Small rollers that stand between the lobed discs and the housing of a robot-joint reducer. Every unit takes forty of them, 400,000 a year.

- Housing: half-round grooves of 6 mm, parallel to the axis, on a 150 mm circle. The pin must turn in its groove.
- Discs: two, side by side, each 11.9 mm wide, rolling and sliding on the pin's open half. Their lobes bulge toward the pin, with a radius of 3.2 mm where they are most curved.
- Ends: bearing rings 24 mm apart shut the pin in; they turn past it.
- Load: up to 3.6 kN from one disc in an emergency stop.
- Play in the groove adds to the robot's backlash, and grooves differ by a few thousandths of a millimetre from unit to unit.
- Greased for life.

At this number the blank has to come from wire: cut off and squared cold, with almost no waste. 100Cr6 hardens right through, which suits a thin roller loaded along a line. Centreless grinding then gives a true cylinder, and the ends are ground too.

The diameter is 5.996 mm, so the pin has 0.004 mm of play, enough to turn and little enough for the backlash. Pins are sorted in steps of 0.001 mm, and each unit gets the class that suits its gauged grooves and discs.

At 3.6 kN the pressure in the groove is 3,600 / (6 x 11.9) = 50 MPa. The lobe presses far harder, because it touches the pin only along a line. Radii of 3 and 3.2 mm act together as 3 x 3.2 / (3 + 3.2) = 1.55 mm, and with 115,000 MPa for steel on steel the peak is √(3,600 x 115,000 / (π x 11.9 x 1.55)) = 2,700 MPa. Hardened bearing steel takes about 4,000 MPa in a rare stop, so the pin holds.

A length of 23.8 mm serves both discs and leaves 0.2 mm between the bearing rings. The edges have 0.4 mm chamfers, so that the pin slides into its groove at assembly and no sharp edge meets the turning rings.

The model, in CadQuery:

```python
"""Ring pin."""

import cadquery as cq

PIN_D = 6
PIN_PLAY = 0.004  # the pins turn in their grooves
PIN_CHAMFER = 0.4
STAGE_HALF = 12  # room for one disc
END_PLAY = 0.1
DISC_T = STAGE_HALF - END_PLAY
PIN_L = 2 * DISC_T

result = (
    cq.Workplane("XY", origin=(0, 0, -PIN_L / 2))
    .circle((PIN_D - PIN_PLAY) / 2)
    .extrude(PIN_L)
    .faces("<Z or >Z")
    .edges()
    .chamfer(PIN_CHAMFER)
)
```
